A toy robot's frame uses two rod sizes, and this rod joins them. It serves as a post in the frame, and again as the pin on which an eye turns. All distances are from the small connector's hub.

- Small socket: floor at 6.15 mm, pocket 3.9 mm wide, locking ribs 2.5 mm apart at 8.0 mm, jaws from 9.05 to 11.3 mm for a 3.8 mm rod.
- Large socket, facing it, with its hub at 37.5 mm: floor at 27.4 mm, pocket 6.3 mm wide, locking ribs 4.1 mm apart at 24.45 mm, jaws from 22.1 to 18.75 mm for a 6.2 mm rod.
- Eye, when used there: bore 4.0 mm from 11.45 to 13.05 mm, then a cone to 6.35 mm at 14.85 mm, widening to 6.6 mm at 27 mm. The rod must keep the eye on, and its end shows as the pupil.
- Load as a post: 16 N in compression.
- 200,000 a year.

One shape can do both jobs if its step falls where the eye needs it. The thick part is 12.4 mm long and a 1.8 mm cone leads down to 3.8 mm. In the eye, that cone lies 0.1 mm off the matching seat and keeps the eye from coming off, while the thick end stands 0.35 mm proud as the pupil.

The overall length of 21.15 mm leaves 0.05 mm at each socket floor. Each end has its own size of flange and neck. The thinnest round section, the 2.4 mm neck, carries 16 / 4.52 = 3.54 MPa.

It is acetal, parted lengthwise and gated on its small end; the thick end stays clean as the pupil. The gate's stub stands 0.1 to 0.3 mm, and the socket floor is only 0.05 mm away, so on a plain face the stub would use up the play of both ends and make the rod up to 0.2 mm too long for its sockets. A notch across the face, 1.4 mm wide and 0.5 mm deep, has the gate at its bottom and keeps the stub at least 0.2 mm below the face. It runs square to the parting plane, so it leaves the mould freely. Behind it 0.4 mm of the flange's 0.9 mm remains, and the face beside it bears on the socket floor with 16 / 4.46 = 3.59 MPa. A solid 6.2 mm bar would sink, so flutes from 5.4 to 11.5 mm behind the thick end leave 2.2 mm ribs. The large jaws therefore bear mostly on ribs, not on a full round.

The part in build123d (millimetres):

```python
"""Short step rod along z: z = 0 is its thick end, 27.35 mm from the small connector's hub, and z runs toward that hub."""

from types import SimpleNamespace
from build123d import *

GRID = 37.5  # hub to hub
END_PLAY = 0.05  # rod end to socket floor
SMALL = SimpleNamespace(rod=3.8, neck=2.4, flange=0.9, groove=1.8, plain=5.2, rib=1.4, edge=0.2, floor=6.15, reach=11.3, relief=0.15, throat=3.2, half=2.9, web=0.85, hole=4.0)
LARGE = SimpleNamespace(rod=6.2, neck=4.0, flange=1.4, groove=3.0, plain=8.4, rib=2.2, edge=0.3, floor=10.1, reach=18.75, relief=0.85, throat=5.6, half=4.65, web=1.3, hole=6.4)  # its throat is wider, so that the jaws strip off the mould
SEAT = SMALL.floor + END_PLAY  # hub to the end of a small rod
LARGE_SEAT = LARGE.floor + END_PLAY
SHORT_STEP = GRID - SEAT - LARGE_SEAT
SHORT_STEP_THICK = 12.4
STEP_CONE = 1.8
STEP_FLUTES = 5.4  # the flutes start nearer the thick end, or it would sink
GATE_NOTCH_W, GATE_NOTCH_DEEP = 1.4, 0.5  # across the small end; it keeps the gate's stub off the socket floor


def turned_rod(foot, steps, head, length):
    """Rod blank along z: a flanged, necked end of size foot, the steps (radius, z), and an end of size head or a plain one."""
    with BuildPart() as rod:
        with BuildSketch(Plane.XZ):
            with BuildLine():
                r, z = foot.rod / 2, foot.flange
                Polyline((0, length), (0, 0), (r - foot.edge, 0), (r, foot.edge), (r, z))
                ThreePointArc((r, z), (foot.neck / 2, z + foot.groove / 2), (r, z + foot.groove))
                if head:
                    top, z_top = head.rod / 2, length - head.flange
                    Polyline((r, z + foot.groove), *steps, (top, z_top - head.groove))
                    ThreePointArc((top, z_top - head.groove), (head.neck / 2, z_top - head.groove / 2), (top, z_top))
                    Polyline((top, z_top), (top, length - head.edge), (top - head.edge, length), (0, length))
                else:
                    Polyline((r, z + foot.groove), *steps, (0, length))
            make_face()
        revolve(axis=Axis.Z)
    return rod.part


def flutes(size, start, end):
    """The four flutes that leave a cross of ribs."""
    with BuildPart() as cut:
        with BuildSketch(Plane.XY.offset(start)):
            with GridLocations(size.rib + size.rod, size.rib + size.rod, 2, 2):
                Rectangle(size.rod, size.rod)
        extrude(amount=end - start)
    return cut.part


def step_blank(thick, length):
    return turned_rod(LARGE, [(LARGE.rod / 2, thick), (SMALL.rod / 2, thick + STEP_CONE)], SMALL, length)


with BuildPart() as rod:
    add(step_blank(SHORT_STEP_THICK, SHORT_STEP))
    add(flutes(LARGE, STEP_FLUTES, SHORT_STEP_THICK - 0.9), mode=Mode.SUBTRACT)
    with Locations((0, 0, SHORT_STEP)):  # the notch runs along y, square to the parting plane y = 0
        Box(GATE_NOTCH_W, SMALL.rod + 1, 2 * GATE_NOTCH_DEEP, mode=Mode.SUBTRACT)

result = rod.part
```
